Between a transfer robot's two roller lanes stands a hollow divider, 170 mm wide and 720 mm high above the floor, and this piece closes one long side of it, joined along the top to a hood that forms the rest. It runs 1157 mm between two end plates and must come down over ten rollers, 49 mm across where they pass through it, at 120 mm pitch with their axes 423 mm high, and keep fingers from the drive belts behind it. A box guide is screwed through it at 215 mm to each side of the middle, 512 mm high, into a tray 0.3 mm behind that takes the guide's 150 N; four reflectors are glued to its flat face. Position errors of 2 mm must be allowed at the M5 guide screws. One per robot, 100 a year, indoors.

The divider's walls are 324 mm deep and only 170 apart; folded in one piece, the second wall would run into the press. So this side is a sheet of its own, in 1.5 mm DC01, laser cut, with one fold.

The fold makes a 12 mm lip at the top. It puts the joint with the hood on the flat top face, where the weld can be ground flush, and leaves the corner a clean bend.

Ten notches, 56 mm wide and open below, let the divider be lowered straight over the rollers, with 3.5 mm of gap beside and above each. Between the notches the sheet reaches down to 396 mm, below the rollers' undersides, and so screens the belts from the side.

Alone, it does not keep fingers from them. A hand fits through the 70 mm between two rollers and can reach up under the edge, where the belts run only 4 mm higher; a 12 mm finger also passes through the open notch beside a roller's underside. The sheet cannot close this itself: a floor folded in from its edge would come down on the belts. So a second guard under each lane's belts is asked of the designer of the rails that hold the rollers' ends: a channel of 1.5 mm sheet, as long as the rail, with its floor's underside 394 mm high. One side, 18 mm high, is screwed to the rail between the rollers and below their axles, from the rail's far face into clinch nuts in the guard, since the other side bars a driver. That other side stands 3 mm inside this sheet and rises to the rollers' axes, cut out to a radius of 28 mm round each roller. This leaves 3.5 mm round each roller and 3 mm along this sheet, too little for a finger. The guard goes in before the rollers, and the robot must not run without it.

The guide's screws pass through 10 mm holes, over 2 mm of play each way. The sheet need not carry the guide's load, since the tray lies close behind it.

The model, in FreeCAD:

```python
"""Divider side."""

import math

import FreeCAD as App
import Part
from FreeCAD import Vector

WIDTH = 1160
HEIGHT = 720
HALF_W = WIDTH / 2
SKIN = 1.5  # all covers
COVER_HOLE = 10  # for the guide's M5 screws: 2.5 each way, takes up errors of position
DIVIDER_T = 170
DIVIDER_SEAM = 12
GUARD_Z, GUARD_SLOT = 396, 56  # the divider's skins reach down between the rollers and guard the belts from the side; a channel on the rail, still to be made, must guard them from below
GUIDE_Z = 512
GUIDE_SCREW_Y = 215
ROLLER_D = 50
ROLLER_PITCH = 120
ROLLERS = 10
ROLLER_TOP = 448
ROLLER_Z = ROLLER_TOP - ROLLER_D / 2
ROLLER_Y = [(k - (ROLLERS - 1) / 2) * ROLLER_PITCH for k in range(ROLLERS)]
BOTH = (-1, 1)


def bent(x, y, t, r=None):
    """The section of the folded sheet, with its outer face at x; r is the inside radius."""
    r = r or t
    cx, cz = x - t - r, HEIGHT - t - r  # centre of the bend

    def on_bend(radius, angle):
        a = math.radians(angle)
        return Vector(cx + radius * math.cos(a), y, cz + radius * math.sin(a))

    outer = [on_bend(r + t, a) for a in (0, 45, 90)]
    inner = [on_bend(r, a) for a in (90, 45, 0)]
    seam_out = Vector(x - top, y, HEIGHT)
    seam_in = Vector(x - top, y, HEIGHT - t)
    foot_in = Vector(x - t, y, GUARD_Z)
    foot_out = Vector(x, y, GUARD_Z)
    edges = [
        Part.LineSegment(foot_out, outer[0]),
        Part.Arc(*outer),
        Part.LineSegment(outer[2], seam_out),
        Part.LineSegment(seam_out, seam_in),
        Part.LineSegment(seam_in, inner[0]),
        Part.Arc(*inner),
        Part.LineSegment(inner[2], foot_in),
        Part.LineSegment(foot_in, foot_out),
    ]
    return Part.Face(Part.Wire([e.toShape() for e in edges]))


def roller_slot(x, y):
    """A slot with a round top, open at the skin's lower edge."""
    r = GUARD_SLOT / 2
    a = Vector(x, y - r, GUARD_Z)
    b = Vector(x, y - r, ROLLER_Z)
    c = Vector(x, y + r, ROLLER_Z)
    d = Vector(x, y + r, GUARD_Z)
    edges = [
        Part.LineSegment(a, b),
        Part.Arc(b, Vector(x, y, ROLLER_Z + r), c),
        Part.LineSegment(c, d),
        Part.LineSegment(d, a),
    ]
    face = Part.Face(Part.Wire([e.toShape() for e in edges]))
    return face.extrude(Vector(-SKIN, 0, 0))


def drill(piece, x, spots, d, depth):
    """Holes that go from the plane at x into the piece."""
    return piece.cut([Part.makeCylinder(d / 2, depth, Vector(x, y, z), Vector(-1, 0, 0)) for y, z in spots])


GUIDE_SPOTS = [(s * GUIDE_SCREW_Y, GUIDE_Z) for s in BOTH]
top = DIVIDER_SEAM

x = DIVIDER_T / 2
half = HALF_W - SKIN
skin = bent(x, -half, SKIN).extrude(Vector(0, 2 * half, 0))
skin = skin.cut([roller_slot(x, y) for y in ROLLER_Y])
skin = drill(skin, x, GUIDE_SPOTS, COVER_HOLE, SKIN)

result = skin
Part.show(result)
```
